This part closes the underside of a robot's elbow housing, where a motor is fitted and serviced from below. The datum is the point on the housing's rim directly under the elbow's axis, which lies 80 mm above; X is forward.

- The rim runs from X = -57 to 90 and is 99 mm wide, with 14 mm corners.
- M3 threads, 8 mm deep, lie at X = 76, 20 and -39, Y = ±44 mm.
- The motor's plate hangs up to 7 mm below the rim.
- The elbow swings in a fork 110 mm wide, from 55° down to 185° up. The fork's U-shaped root has a 55 mm radius and comes to 151 mm from the axis at its middle.
- Dry air, no load but handling.
- 150 a year.

The fork leaves little room below the elbow, so depth and edges matter most. I make the tray 15 mm deep with a 3 mm floor. That leaves 12 mm inside and about 5 mm under the motor's plate.

The outline follows the rim, 147 × 99 mm. The lower edge has a 10 mm radius, and needs it: 48 mm from the middle, a square edge would reach 126 mm from the elbow's axis, while the fork's root is only 123 mm away there. With the radius the tray reaches 120 mm there. Square to the root's curve, the smallest gap is about 1.4 mm, so the tray passes, but closely.

Printing in PA12 powder needs no mould for 150 pieces a year and gives 3 mm walls. The six screws sit in scallops of 7 mm radius, open to the sides, so a driver reaches them from below and no head stands out. There is 8 mm of material between each seat and the rim, and the wall round each scallop is 2.5 mm.

CAD program (CadQuery, mm):

```python
"""Elbow tray."""

import cadquery as cq

J4_OFFSET = 25  # from the elbow's axis up to the forearm's, from which ELBOW_ROWS count their heights
COVER_WALL = 3
CLEARANCE = {3: 3.4, 4: 4.5, 5: 5.5, 6: 6.6, 8: 9}
ELBOW_ROWS = [(-107, -57, 90, 49.5, 14), (-45, -58.5, 97, 51, 14), (-J4_OFFSET, -59, 97.5, 51.5, 14), (27, -58, 96.5, 47.5, 10), (38, -53, 96.3, 46.5, 10), (45, -44, 96, 40, 8)]  # height, back, front, half width, corner
TRAY_SCREWS, TRAY_SCREW_Y, TRAY_DEPTH, TRAY_SEAT = (76, 20, -39), 44, 15, 8

TRAY_BOLTS = [(x, y) for y in (TRAY_SCREW_Y, -TRAY_SCREW_Y) for x in TRAY_SCREWS]

_, back, front, half, r = ELBOW_ROWS[0]


def basin(inset):
    """A block with rounded corners and a rounded bottom, inset from the tray's outside and open at z = 0."""
    return (
        cq.Workplane("XY", origin=((back + front) / 2, 0, inset - TRAY_DEPTH))
        .box(front - back - 2 * inset, 2 * (half - inset), TRAY_DEPTH - inset, centered=(True, True, False))
        .edges("|Z")
        .fillet(r - inset)
        .faces("<Z")
        .edges()
        .fillet(10 - inset)
    )


def scallops(radius, top):
    """Slots that run outwards from the bolts, from below the tray up to top."""
    return (
        cq.Workplane("XY", origin=(0, 0, -TRAY_DEPTH - 1))
        .pushPoints([(x, 1.5 * y) for x, y in TRAY_BOLTS])
        .slot2D(TRAY_SCREW_Y + 2 * radius, 2 * radius, 90)
        .extrude(top + TRAY_DEPTH + 1)
    )


room = basin(COVER_WALL).cut(scallops(9.5, 0))

tray = basin(0).cut(room).cut(scallops(7, -TRAY_SEAT))

bolt_holes = cq.Workplane("XY").pushPoints(TRAY_BOLTS).circle(CLEARANCE[3] / 2).extrude(-TRAY_DEPTH)

result = tray.cut(bolt_holes)
```
